This link of a robot arm joins the vertical base joint to the horizontal shoulder joint. Their axes cross at the datum, with z up and y along the shoulder axis. The base drive's output face is at z -124, the shoulder drive's at y 108. Each has a Ø50 centring spigot, ten M10 threads on a Ø76 circle and a Ø6 dowel on that circle, and is Ø206 outside. Either drive can give 1147 N m. A harness passes from the centre of one to the centre of the other. A removable cover gives access for tools; it lifts off straight up, is screwed low at the back, and has a Ø7 peg pointing down at y 73.5, around z 54. Dust must stay out. 50 a year.

An elbow-shaped hollow link with two bolted faces is a casting: A356, sand cast round one core, with seats and seam milled.

It is a Ø206 barrel with a branch to the side and 8 mm walls. The upper back is cut away along an arc, and through that opening all twenty bolts can be reached. Their seats are spot-faced to leave 14 mm of flange. Ten M10 at 30 kN hold 10 x 30 x 0.15 x 38 mm = 1710 N m by friction, against 1147.

Machined lands inside, at a radius of 92 mm, locate the cover. The branch is wider than the cover, so a 7 mm rim is cast inside it for the seal to lie on. A boss on the shoulder flange has a Ø8 hole for the peg, which holds the cover's top end far from its screws.

The part in build123d (millimetres):

```python
"""Shoulder body."""

import math
from collections import namedtuple
from dataclasses import dataclass
from functools import cache
from build123d import *

J1_FACE = 124
J2_FACE = 108
PITCH = {3: 0.5, 4: 0.7, 5: 0.8, 6: 1, 8: 1.25, 10: 1.5, 12: 1.75, 16: 2}  # ISO 261 coarse
TAP_DRILL = {3: 2.5, 4: 3.3, 5: 4.2, 6: 5, 8: 6.8, 10: 8.5, 12: 10.2, 16: 14}
CLEARANCE = {3: 3.4, 4: 4.5, 5: 5.5, 6: 6.6, 8: 9, 10: 11, 12: 13.5, 16: 17.5}  # ISO 273 medium
FLAT_HEAD = 2.24  # ISO 10642 head over thread
SUNK = 0.4  # a countersunk head lies this far under the face
SPOT_FACE = {6: 15, 8: 20, 10: 22}  # diameter of the seat for an ISO 7089 washer of each thread
SLIP = 0.05
LEAD = 0.5  # lead-in chamfer
UP, DOWN = (0, 0, 1), (0, 0, -1)
ON_BASE = (Align.CENTER, Align.CENTER, Align.MIN)
FROM_TOP = (Align.CENTER, Align.CENTER, Align.MAX)
Bore = namedtuple("Bore", "at along d depth tap ream sink counterbore blind pitch", defaults=(0, False, 0, None, False, None))


def polar(radius, angle, z=0):
    return (radius * math.cos(math.radians(angle)), radius * math.sin(math.radians(angle)), z)


def bolt_circle(diameter, count, z, start=0):
    return [polar(diameter / 2, start + 360 * k / count, z) for k in range(count)]


def tapped(at, along, thread, depth, blind=False):
    return Bore(at, along, TAP_DRILL[thread], depth, tap=thread, blind=blind)


def countersunk(at, along, thread, depth):
    return Bore(at, along, CLEARANCE[thread], depth, sink=FLAT_HEAD * thread + 2 * SUNK)


def broken(points):
    """An outline whose corners that carry a third number are chamfered by it."""
    out = []
    for before, here, after in zip(points[-1:] + points[:-1], points, points[1:] + points[:1]):
        corner = Vector(*here[:2])
        out += [tuple(corner + (Vector(*other[:2]) - corner).normalized() * here[2])[:2] for other in (before, after)] if len(here) > 2 else [here]
    return out


def section(points, plane=Plane.XZ):
    """The sketch of an outline; on the XZ plane its points are (radius, z)."""
    with BuildSketch(plane) as sketch:
        Polygon(*broken(list(points)), align=None)
    return sketch.sketch


def ring(inner, outer, z0, z1):
    return section([(inner / 2, z0), (outer / 2, z0), (outer / 2, z1), (inner / 2, z1)])


def drills(bores):
    """What the drills, taps and countersinks of a list of holes take away."""
    cutters = []
    for b in bores:
        r, end = (b.tap or b.d) / 2, b.depth
        if b.counterbore:
            mouth = [(b.counterbore[0] / 2, -1), (b.counterbore[0] / 2, b.counterbore[1]), (r, b.counterbore[1])]
        else:
            mouth = [(b.sink / 2 + 1, -1), (r, b.sink / 2 - r)] if b.sink else [(r, -1)]
        run_out = 3 * PITCH[b.tap] if b.tap and b.blind else 0
        foot = [(r, end), *([(b.d / 2, end), (b.d / 2, end + run_out)] if run_out else []), (0, end + run_out + 0.3 * b.d)] if b.blind else [(r, end + 1), (0, end + 1)]
        outline = Face(Wire.make_polygon([(x, 0, z) for x, z in [(0, -1), *mouth, *foot]]))
        cutters.append(Plane(b.at, z_dir=b.along) * Solid.revolve(outline, 360, Axis.Z))
    return cutters


SEAM = 4  # output face to the housing's front; the seam ring fills all but a running gap of 1
PILOT_HEIGHT = 3
SKIRT = 2  # the sensor centres over the circular spline by this skirt
BEARING_WIDTH = 7
SHAFT_SEAL_WIDTH = 7
REAR_FLANGE = 8
FRONT_SHOULDER = 2
SEAL_GAP = 3.5
JOURNAL_UNDER = 0.03  # the cable tube is ground to f7, since the press fit closes the tail bush's bore
FLEX_START = 2
FLEX_SLIT = 3
FLEX_RING = 3
BOARD = 1.6
ENCODER_RING = 5
BOARD_STANDOFF = 15
FLAT_UNDER = 1.5
END_TURN_INSET = 1.5
WIDE_SLIP = 0.09
WEB = (1.5, 2)  # of the circular spline: under the torque sensor, thickness
CABLE_BUSH = (1, 2)
SLEEVE_WALL = 0.5
BRIDGE_POST = (-47, -41)
Bolts = namedtuple("Bolts", "circle thread count length")


@dataclass(frozen=True)
class Drive:
    size: int  # of the strain-wave gear
    ratio: int
    pitch_d: float  # flexspline
    reducer_d: float
    sensor_d: float
    hub_d: float  # the sensor's inner ring, which carries the next link
    window: float  # width of the slots that free the sensor's beams
    beam: float
    pilot_d: float
    dowel: tuple  # for the link
    case_dowel: tuple  # a diamond pin through the motor housing's flange: its head clocks the reducer, its shank the casting
    widths: tuple  # sensor, circular spline, output bearing, flexspline flange, motor flange
    link_flange: float
    shoulder: float  # thickness of the housing's ring that the cartridge is bolted to
    case_bolts: Bolts
    output_bolts: Bolts
    link_bolts: Bolts
    rear_bolts: Bolts
    keepers: tuple  # thread and length of the two screws that hold reducer and motor together
    stator: tuple  # outside, bore, stack, end turns
    case_d: float
    bearing: tuple  # name, bore, outside
    snap_rings: tuple  # on the shaft and in the housing: diameter of the groove, radial width, thickness
    shaft_bore: float
    nose_seal: tuple  # between the shaft's nose and the circular spline: bore, outside, width
    tube: tuple  # outside, wall
    brake: tuple  # outside, length, N m
    board: tuple  # outside, standoff circle, cable hole
    seal_d: float
    seam_d: float
    motor: tuple  # lasting N m, watts, diameter of a lead and bore of the sleeve for all three
    torque: tuple  # N m at the output: the gear's limits for its average and its peak load
    grams: tuple  # reducer, stator, rotor, brake

    z_sensor = property(lambda d: -d.widths[0])
    z_spline = property(lambda d: d.z_sensor - d.widths[1])
    z_ring = property(lambda d: d.z_spline - 3)
    z_hat = property(lambda d: d.z_spline - d.widths[2] - 2)
    z_flange = property(lambda d: d.z_hat - d.widths[3])
    z_seat = property(lambda d: d.z_flange - d.widths[4])
    z_front = property(lambda d: d.z_seat + FRONT_SHOULDER)
    z_snap = property(lambda d: d.z_front + BEARING_WIDTH)
    z_seal = property(lambda d: d.z_snap + SEAL_GAP)
    z_boss = property(lambda d: d.z_seal + SHAFT_SEAL_WIDTH + LEAD)
    z_stack = property(lambda d: d.z_seat - 3 - d.stator[3])
    z_stator_end = property(lambda d: d.z_stack - d.stator[2] - d.stator[3])
    z_rear = property(lambda d: d.z_stator_end - 5)
    z_rear_bearing = property(lambda d: d.z_rear + 2)
    z_brake = property(lambda d: d.z_rear - REAR_FLANGE)
    z_tail = property(lambda d: d.z_brake - d.brake[1] - 1 - ENCODER_RING)
    z_reader = property(lambda d: d.z_tail - 1)
    z_output_ring = property(lambda d: d.z_reader - BOARD - 1)
    z_tube_end = property(lambda d: d.z_output_ring - ENCODER_RING - 1)
    z_board = property(lambda d: d.z_reader - BOARD - BOARD_STANDOFF)
    spline_d = property(lambda d: d.sensor_d - 2 * SKIRT)
    shaft_seal_d = property(lambda d: d.bearing[1] + 15)
    z_journal = property(lambda d: d.z_sensor - FLEX_START - 2 * FLEX_SLIT - FLEX_RING - CABLE_BUSH[1])
    journal_d = property(lambda d: d.tube[0] - JOURNAL_UNDER)
    cable_bush = property(lambda d: PILOT_HEIGHT - d.z_journal)
    rotor_seat = property(lambda d: d.bearing[1] + 5)
    housing_bore = property(lambda d: d.reducer_d + 0.5)
    spigot_d = property(lambda d: d.case_d + 1)
    spigot_play = property(lambda d: SLIP if d.spigot_d < 120 else WIDE_SLIP)
    lead_radius = property(lambda d: (max(d.brake[0], d.stator[1] + 2 * END_TURN_INSET) + d.motor[3]) / 2 + SLEEVE_WALL)
    flat = property(lambda d: d.bearing[1] / 2 - FLAT_UNDER)
    z_tip = property(lambda d: d.z_sensor - WEB[0])
    z_nose = property(lambda d: d.z_tip - d.nose_seal[2] - 1)
    z_teeth = property(lambda d: d.z_sensor - 5)
    z_hub = property(lambda d: d.z_rear_bearing - BEARING_WIDTH - 1)
    gauge_radius = property(lambda d: (d.pilot_d + d.tube[0]) / 4)
    bridged = property(lambda d: d.board[0] > 2 * -BRIDGE_POST[0])


D45 = Drive(45, 161, 114, 190, 150, 96, 9, 12, 50, (6, 16), (5, 20), (18, 22, 28, 5, 10), 14, 16,
            Bolts(180, 6, 18, 55), Bolts(132, 6, 16, 55), Bolts(76, 10, 10, 30), Bolts(150, 5, 3, 16), (5, 40),
            (140, 94, 28, 8), 160, ("6808", 40, 52), ((38.5, 2.3, 1.5), (53.5, 2.3, 1.5)),
            31, (35, 42, 4), (25, 1.5), (80, 21, 9), (100, 90, 24), 166, 206, (6, 1700, 3.7, 8.5), (720, 1147), (6500, 1500, 750, 620))


def spots(bolts, z, start=None):
    """The places of a bolt circle; it starts half a pitch off the x axis."""
    return bolt_circle(bolts.circle, bolts.count, z, 180 / bolts.count if start is None else start)


def dowel_spot(d, z):
    return (d.link_bolts.circle / 2, 0, z)


def case_dowel_hole(d, z, depth):
    return Bore((d.case_bolts.circle / 2, 0, z), DOWN, d.case_dowel[0], depth, ream=True)


def link_holes(d):
    """Screw and dowel holes in the flange of the link that a drive carries, from the output face."""
    return [*(Bore(at, UP, CLEARANCE[d.link_bolts.thread], d.link_flange) for at in spots(d.link_bolts, 0)), Bore(dowel_spot(d, 0), UP, d.dowel[0], d.link_flange, ream=True)]


def shoulder_holes(d):
    return [*(tapped(at, DOWN, d.case_bolts.thread, d.shoulder) for at in spots(d.case_bolts, d.z_seat)), case_dowel_hole(d, d.z_seat, d.shoulder)]


COVER_SCREW = (3, 14)
COVER_LIP = (2, 3, 6)
TAB_WIDTH, TAB_FOOT, LAND_MARGIN = 18, 5, 3  # of the tabs for the cover's screws: width, and reach below the screw; what a land is larger
SEAT_PAD, CORE_ROUND = (2.5, 3), 3  # the ring that the bolts' seats are sunk into: its height, and its rim round them
SEAL_RIM = (7, 4)  # inside the shoulder's branch, under the foam seal: its width, and the shift of its back from the seam
PEG_AT, PEG_HOLE, PEG_BOSS = (74, 54), 8, (16, 10)  # for the shoulder cover's peg: y and z of the hole; its diameter; the boss's, and its reach past the hole's axis


@dataclass(frozen=True)
class Body:
    rows: tuple  # (z, radius, shift along y, tilt): circles of the barrel, from its mouth to its crown
    crown: tuple  # (rise, radius): circles that close it, above the last row
    branch: tuple  # (y, half width, half height): ellipses out to the bolted face
    seam: tuple  # (y, z): three points of the arc at which the cover meets the casting
    screws: tuple  # (angle from -y, z) of the cover's screw on each side
    lips: tuple  # z from and to which a lip locates the cover on each side
    tab_root: float  # from a screw up to where its tab grows from the cover
    land: float  # radius of the lands for lips and tabs
    wall: float
    blend: float  # between barrel and branch
    carrier: Drive  # the drive that the branch is bolted to
    drive: Drive  # the drive in the barrel, or under it
    face: float  # from the branch's axis to that drive's output face


SHOULDER = Body(((-124, 103, 0, 0), (-105, 103, 0, 0), (-85, 103, 0, 0), (-45, 103, 0, 0), (-5, 102, 0, 2), (35, 98, -1, 7), (70, 91, -2, 13), (98, 82, -4, 19), (114, 74, -6, 22)),
                (), ((0, 88, 96), (36, 93, 98), (72, 99, 101), (J2_FACE, 103, 103)), ((92, 122), (-14, -38), (-108, -92)), (52, -91), (-52, 0), 29, 92, 8, 10, D45, D45, J1_FACE)


def row_plane(row, rise=0):
    z, _, y, tilt = row
    return Plane((0, y, z), (1, 0, 0), (0, -math.sin(math.radians(tilt)), math.cos(math.radians(tilt)))).offset(rise)


@cache
def barrel(b, wall=0):
    """The barrel's skin, or what lies that far inside it."""
    circles = [(row_plane(row), row[1] - wall) for row in b.rows]
    if b is SHOULDER:
        circles[-1] = (row_plane(b.rows[-1], -wall), b.rows[-1][1] - wall / 2)
    elif wall:
        circles = circles[:-1] + [(row_plane(b.rows[-1], 2 - wall / 2), b.rows[-1][1] - wall - 1)]
    else:
        circles += [(row_plane(b.rows[-1], rise), radius) for rise, radius in b.crown]
    return Solid.make_loft([Wire.make_circle(radius, Plane(plane.origin, -plane.y_dir, plane.z_dir)) for plane, radius in circles])


@cache
def branch(b, wall=0):
    return Solid.make_loft([Wire([Edge.make_ellipse(high - wall, wide - wall, Plane((0, y, 0), UP, (0, 1, 0)))]) for y, wide, high in b.branch])


def seam_arc(b, gap=0):
    """The seam, seen along x; a gap shifts it toward the cover."""
    return Edge.make_three_point_arc(*((0, y - gap, z + gap) for y, z in b.seam))


def cover_outline(b, gap=0):
    far, arc = 4 * b.rows[0][1], seam_arc(b, gap)
    return Face(Wire([arc, *Wire.make_polygon([arc @ 1, (0, -far, (arc @ 1).Z), (0, -far, far), (0, (arc @ 0).Y, far), arc @ 0], close=False).edges()]))


@cache
def cover_side(b, gap=0):
    """All that lies on the cover's side of the seam."""
    reach = 1.3 * b.rows[0][1]
    return Solid.extrude(Pos(-reach, 0, 0) * cover_outline(b, gap), (2 * reach, 0, 0))


def lands(b):
    """Behind each tab and each lip: the angles about the barrel, and the heights, from and to which the wall is machined."""
    (angle, z), half, arc = b.screws, math.degrees((TAB_WIDTH / 2 + LAND_MARGIN) / b.land), seam_arc(b, -COVER_LIP[1] - LAND_MARGIN)
    at_height = lambda height: round(math.degrees(math.acos(-arc.intersect(Plane.XY.offset(height)).vertices()[0].Y / b.land)))
    tab = (round(angle - half), round(angle + half), z - TAB_FOOT - LAND_MARGIN, z + b.tab_root)
    lip = (at_height(b.lips[0]) - 12, at_height(b.lips[1]), b.lips[0] - LAND_MARGIN, b.lips[1] + LAND_MARGIN)
    return [(*sorted((side * start - 90, side * end - 90)), z0, z1) for side in (-1, 1) for start, end, z0, z1 in (tab, lip)]


def land_pads(b, stock=0):
    return [Rot(0, 0, start) * Solid.revolve(ring(2 * (b.land - stock), 2 * b.rows[3][1], z0, z1).face(), end - start, Axis.Z) for start, end, z0, z1 in lands(b)]


def mouth_plane(b):
    """Where the cartridge of the barrel lies, or the flange of the shoulder."""
    return Plane((0, 0, -b.face), (1, 0, 0), UP if b is SHOULDER else DOWN)


def branch_plane(b):
    """The output face of the drive that carries the branch."""
    return Plane((0, b.branch[-1][0], 0), UP, (0, -1, 0))


def moved(plane, bores):
    return [b._replace(at=tuple(plane.from_local_coords(b.at)), along=tuple(plane.from_local_coords(b.along) - plane.origin)) for b in bores]


def cover_screw_planes(b):
    """Each lies on the skin, with z pointing outward."""
    angle, z = b.screws
    radius = min((row for row in b.rows), key=lambda row: abs(row[0] - z))[1]
    return [Plane(polar(radius, side * angle - 90, z), z_dir=polar(1, side * angle - 90)) for side in (-1, 1)]


def flanges_of(b):
    """Each flange that is bolted to a drive's output: its plane, with z into the casting, and that drive."""
    return [(branch_plane(b), b.carrier), *([(mouth_plane(b), b.drive)] if b is SHOULDER else [])]


def peg_hole():
    return Bore((0, PEG_AT[0], PEG_AT[1] + PEG_BOSS[0] / 2), DOWN, PEG_HOLE, PEG_BOSS[0])


def body_holes(b):
    holes = [hole._replace(depth=hole.depth + SEAT_PAD[0]) for plane, d in flanges_of(b) for hole in moved(plane, link_holes(d))]
    holes += [peg_hole()] if b is SHOULDER else moved(mouth_plane(b), shoulder_holes(b.drive))
    return holes + [countersunk(tuple(p.origin), tuple(-p.z_dir), COVER_SCREW[0], math.hypot(p.origin.X, p.origin.Y) - b.land) for p in cover_screw_planes(b)]


def seat_pad_section(d):
    height, rim = SEAT_PAD
    r = (d.link_bolts.circle + SPOT_FACE[d.link_bolts.thread]) / 2 + rim
    return [(0, d.link_flange - 1), (r + height + 1, d.link_flange - 1), (r, d.link_flange + height), (0, d.link_flange + height)]


def peg_boss_section(d):
    """From the branch's bolted face."""
    r, end = PEG_BOSS[0] / 2, J2_FACE - PEG_AT[0] + PEG_BOSS[1]
    return [(0, d.link_flange - 1), (r + CORE_ROUND + 1, d.link_flange - 1), (r, d.link_flange + CORE_ROUND), (r, end, CORE_ROUND), (0, end)]


def drive_bore_section(d, z_end):
    """What is bored for a cartridge: its clearance, the shoulder and the seat of its spigot."""
    bore, spigot = d.housing_bore / 2, d.spigot_d / 2
    return [(0, 0), (bore + LEAD, 0), (bore + LEAD, -SEAM), (bore, -SEAM - LEAD), (bore, d.z_seat), (spigot + LEAD, d.z_seat), (spigot, d.z_seat - LEAD), (spigot, z_end), (0, z_end)]


def pilot_section(d):
    r, deep = d.pilot_d / 2, d.link_flange + SEAT_PAD[0] + 1
    return [(0, -1), (r + LEAD + 1, -1), (r, LEAD), (r, deep), (0, deep)]


@cache
def body_skin(b):
    with BuildPart() as skin:
        add([barrel(b), branch(b)])
        flat = [edge for face in skin.faces().filter_by(GeomType.PLANE) for edge in face.edges()]
        fillet([edge for edge in skin.edges() if edge.is_closed and edge not in flat], b.blend)
    return skin.part


def cored_short(room, plane):
    """What lies behind a plane, with the cut edge rounded for the sand."""
    with BuildPart() as part:
        add(room)
        split(bisect_by=plane, keep=Keep.BOTTOM)
        fillet(part.faces().filter_by(GeomType.PLANE).sort_by(Axis(plane.origin, plane.z_dir))[-1].edges(), CORE_ROUND)
    return part.part


@cache
def body_room(b, stock=0):
    """What the core leaves hollow, short of the flanges, the pads and the cartridge's shoulder; stock is what it leaves on the lands."""
    d = b.drive
    z_floor = -b.face + (d.link_flange if b is SHOULDER else d.shoulder - d.z_seat)
    floor, flange = Plane((0, 0, z_floor), z_dir=DOWN), Plane((0, b.branch[-1][0] - b.carrier.link_flange, 0), z_dir=(0, 1, 0))
    with BuildPart() as room:
        add(cored_short(branch(b, b.wall), flange))
        if b is SHOULDER:  # its branch is wider than the cover, so the seal lies on a rim
            add(cover_side(b, -SEAL_RIM[1]), mode=Mode.SUBTRACT)
            fillet(room.faces().filter_by(GeomType.CYLINDER).sort_by(SortBy.AREA)[-1].edges().filter_by(GeomType.LINE, reverse=True), CORE_ROUND)
            add(cored_short(branch(b, b.wall + SEAL_RIM[0]), flange))
        else:
            with Locations(Plane(floor.origin, (0, -1, 0), UP)):
                Cylinder(b.rows[3][1], b.face, align=FROM_TOP, mode=Mode.SUBTRACT)
        add(cored_short(barrel(b, b.wall), floor))
        split(bisect_by=flange, keep=Keep.BOTTOM)
        for pad in land_pads(b, stock):
            add(pad, mode=Mode.SUBTRACT)
        for plane, drive in flanges_of(b):
            revolve(plane * section(seat_pad_section(drive)), Axis(plane.origin, plane.z_dir), mode=Mode.SUBTRACT)
        if b is SHOULDER:
            boss = branch_plane(b).shift_origin((0, J2_FACE, PEG_AT[1]))
            revolve(boss * section(peg_boss_section(b.carrier)), Axis(boss.origin, boss.z_dir), mode=Mode.SUBTRACT)
    return room.part


@cache
def make_body(b):
    d = b.drive
    with BuildPart() as body:
        add(body_skin(b))
        add(cover_side(b), mode=Mode.SUBTRACT)
        add(body_room(b), mode=Mode.SUBTRACT)
        mouth = pilot_section(d) if b is SHOULDER else drive_bore_section(d, d.z_seat - d.shoulder - 1)
        for plane, outline in ((mouth_plane(b), mouth), (branch_plane(b), pilot_section(b.carrier))):
            revolve(plane * section(outline), Axis(plane.origin, plane.z_dir), mode=Mode.SUBTRACT)
        for plane, drive in flanges_of(b):
            with Locations(plane), Locations(*spots(drive.link_bolts, drive.link_flange)):
                Cylinder(SPOT_FACE[drive.link_bolts.thread] / 2, SEAT_PAD[0] + 1, align=ON_BASE, mode=Mode.SUBTRACT)
        add(drills(body_holes(b)), mode=Mode.SUBTRACT)
    return body.part


result = make_body(SHOULDER)
```
